Between the two side plates of a robot's upper arm we need a core that keeps them apart, guides a lead and sets the folded arm down on its rest, 300 a year, for indoor use. With x from the shoulder axis toward the elbow axis at 264 and z up, the plates' inner faces are 62 mm apart at both ends, step in at 45° from x = 62 to 83, stay 20 apart and step out again symmetrically; 3 mm tapping screws come through each plate at x = 42.5 and 221.5, z = 17 and -8, and hold panels at x = 138 and 172, z = 11. A 5 mm lead, already plugged in at both ends, leaves plugs that end 36.5 mm from each axis, 19.5 mm toward the right plate at z = 0, and the rest's flat top lies at z = -35 from x = 32.5 to 43.5, where the shoulder motor can press with 660 N.

This core is bulky but lightly stressed, so it is an ABS print, laid on its top face. It runs from x = 37 to 227, just clear of the plugs, and follows the plates' steps.

The lead is plugged before the core goes in. Its 6 mm groove is therefore open along the whole right side, and the right plate closes it. Seven windows go through from side to side with 2 mm ribs between them and 10 mm of solid at the panel screws; their corners slope in to a 10 mm bridge, which prints without sagging. The groove's flat roof does not: it hangs from one side only, by 6.5 mm at the waist and about 20 mm near the steps, so the groove is printed with supports, which come out through its open side. The heels are hollow too. A foot 8 × 40 mm reaches down to the rest; about 6.5 mm of its length bears there, so the motor's push gives 660 / 260 = 2.5 MPa. Twelve pilot holes of 2.3 mm take the tapping screws and end 1 mm past the tips of 12 mm screws.

The part in FreeCAD (millimetres):

```python
"""Upper filler."""

import math
import FreeCAD as App
import Part
from FreeCAD import Vector

SHOULDER_Z = 140
UPPER_L = 264
TAPPER_PILOT = 2.3
TAPPER_L = 12
SHEET = 3
BEND_R = 4
PRINT_GAP = 0.2
WALL = 3
LARGE_LENGTH = 56
OUTPUT_PROUD = 1
SOCKET_Z = 5.5
SPACER_T = 4.5
REAR_T = 6
STANDOFF = OUTPUT_PROUD + SPACER_T  # from a joint motor's face to the next link, outside the side plate
UPPER_HALF = (LARGE_LENGTH + REAR_T) / 2
FORK_HALF = UPPER_HALF + STANDOFF
REST_TOP = 105
END_R, UPPER_TOP, UPPER_BOTTOM, UPPER_WAIST = 29, 26, -9, 10
UPPER_HEEL, UPPER_KNEE, UPPER_BEND = 46, 57, 62.5
UPPER_FILLER_X = 37
UPPER_LEAD_Y = 6.5
WAY_W, RIB_T, BRIDGE = 6, 2, 10  # the leads' grooves and the ribs in the fillers
UPPER_SCREWS = [(x, z) for x in (42.5, UPPER_L - 42.5) for z in (17, -8)]
UPPER_PANEL_SCREWS = [(138, 11), (172, 11)]
UPPER_WINDOWS = [(48, 133, 4), (143, 167, 1), (177, 216, 2)]  # from, to, how many
PANEL_FLOOR = 3


def contour(*nodes):
    """An outline through corners (x, y) and rounded corners (x, y, r)."""
    spots = [Vector(n[0], n[1], 0) for n in nodes]
    corners = []
    for i, node in enumerate(nodes):
        spot = spots[i]
        if len(node) == 3:
            before = (spot - spots[i - 1]).normalize()
            after = (spots[(i + 1) % len(spots)] - spot).normalize()
            half = before.getAngle(after) / 2
            back = node[2] * math.tan(half)
            middle = spot + (after - before).normalize() * (node[2] * (1 / math.cos(half) - 1))
            corners.append((spot - before * back, middle, spot + after * back))
        else:
            corners.append((spot,))
    edges = []
    for i, corner in enumerate(corners):
        if len(corner) == 3:
            edges.append(Part.Arc(*corner).toShape())
        edges.append(Part.LineSegment(corner[-1], corners[(i + 1) % len(corners)][0]).toShape())
    return Part.Face(Part.Wire(edges))


def mirrored(nodes):
    """Nodes followed by their mirror image across x."""
    return [*nodes, *((n[0], -n[1], *n[2:]) for n in reversed(nodes))]


def across(face, half):
    """A side outline (x, z), drawn through from -half to half in y."""
    side = face.rotated(Vector(0, 0, 0), Vector(1, 0, 0), 90)
    return side.translated(Vector(0, -half, 0)).extrude(Vector(0, 2 * half, 0))


def upright(face, z0, z1):
    return face.translated(Vector(0, 0, z0)).extrude(Vector(0, 0, z1 - z0))


def holes(seats, d, depth):
    """A seat is a place on a face and the direction out of the work."""
    return [Part.makeCylinder(d / 2, depth, place, out * -1) for place, out in seats]


def left(x, z, half):
    return Vector(x, -half, z), Vector(0, -1, 0)


def right(x, z, half):
    return Vector(x, half, z), Vector(0, 1, 0)


def joggle(bends, off, slack=0):
    """Corners (x, half width, radius) of a line that lies off outside the middle of a joggled plate."""
    shift, middle = off * math.tan(math.radians(22.5)) + slack, BEND_R + SHEET / 2
    return [(x + way * shift, half + off, middle + turn * off) for (x, half), way, turn in zip(bends, (1, 1, -1, -1), (1, -1, -1, 1))]


def on_left(nodes):
    return [(n[0], -n[1], *n[2:]) for n in nodes]


def edge_line(bends, off, x0, x1, slack=0):
    return [(x0, bends[0][1] + off), *joggle(bends, off, slack), (x1, bends[-1][1] + off)]


UPPER_STEP = UPPER_HALF - UPPER_WAIST
UPPER_BENDS = [(x, half + SHEET / 2) for x, half in ((UPPER_BEND, UPPER_HALF), (UPPER_BEND + UPPER_STEP, UPPER_WAIST), (UPPER_L - UPPER_BEND - UPPER_STEP, UPPER_WAIST), (UPPER_L - UPPER_BEND, UPPER_HALF))]
UPPER_OUT = UPPER_HALF + SHEET


def upper_filler_seats(side):
    return [side(x, z, UPPER_OUT) for x, z in UPPER_SCREWS]


def upper_panel_seats(side):
    return [side(x, z, UPPER_WAIST + SHEET + PANEL_FLOOR) for x, z in UPPER_PANEL_SCREWS]


def both(seats):
    return seats(left) + seats(right)


def filler_plan(bends, x0, x1):
    return contour(*mirrored(on_left(edge_line(bends, -SHEET / 2, x0, x1, -PRINT_GAP))))


def lead_way(middle):
    """A groove along a line (x, y), open to the right plate: the filler goes on over the plugged lead."""
    floor = [(x, y - WAY_W / 2) for x, y in middle]
    return upright(contour(*floor, (floor[-1][0], FORK_HALF), (floor[0][0], FORK_HALF)), -WAY_W / 2, WAY_W / 2)


def filler_windows(spans, z0, z1):
    """Lightening windows behind the plates, haunched to a short bridge for printing."""
    windows = []
    for start, end, count in spans:
        pitch = (end - start + RIB_T) / count
        haunch = (pitch - RIB_T - BRIDGE) / 2
        for k in range(count):
            x0, x1 = start + k * pitch, start + (k + 1) * pitch - RIB_T
            windows.append(across(contour((x0 + haunch, z0), (x1 - haunch, z0), (x1, z0 + haunch), (x1, z1, 2), (x0, z1, 2), (x0, z0 + haunch)), FORK_HALF))
    return windows


x0, x1, port = UPPER_FILLER_X, UPPER_L - UPPER_FILLER_X, LARGE_LENGTH - SOCKET_Z - UPPER_HALF
filler = upright(filler_plan(UPPER_BENDS, x0, x1), -END_R, UPPER_TOP)
filler = filler.cut(across(contour((UPPER_HEEL, -END_R), (UPPER_L - UPPER_HEEL, -END_R), (UPPER_L - UPPER_KNEE, UPPER_BOTTOM, 4), (UPPER_KNEE, UPPER_BOTTOM, 4)), FORK_HALF))
for x in (x0 - 30, x1 + 30):  # scallops
    filler = filler.cut(Part.makeCone(29.5, 35, 20, Vector(x, 0, UPPER_TOP - 20)))
foot_z = REST_TOP - SHOULDER_Z
foot = Part.makeBox(UPPER_HEEL - 1 - x0, 40, -END_R - foot_z, Vector(x0, -20, foot_z))  # foot that lies on the rest block when folded
filler = filler.fuse(foot).removeSplitter()
filler = filler.cut(lead_way([(x0, port), (x0 + 3, port), (76, UPPER_LEAD_Y), (UPPER_L - 76, UPPER_LEAD_Y), (x1 - 3, port), (x1, port)]))
for x, way in ((x0 + WALL, 1), (x1 - WALL, -1)):  # hollow heels
    filler = filler.cut(across(contour((x, WALL - END_R), (x + way * 4, WALL - END_R), (x + way * 11, -13), (x, -13)), FORK_HALF))
filler = filler.cut(filler_windows(UPPER_WINDOWS, UPPER_BOTTOM + WALL, UPPER_TOP - WALL))
filler = filler.cut(holes(both(upper_filler_seats) + both(upper_panel_seats), TAPPER_PILOT, TAPPER_L + 1))

result = filler.removeSplitter()
Part.show(result)
```
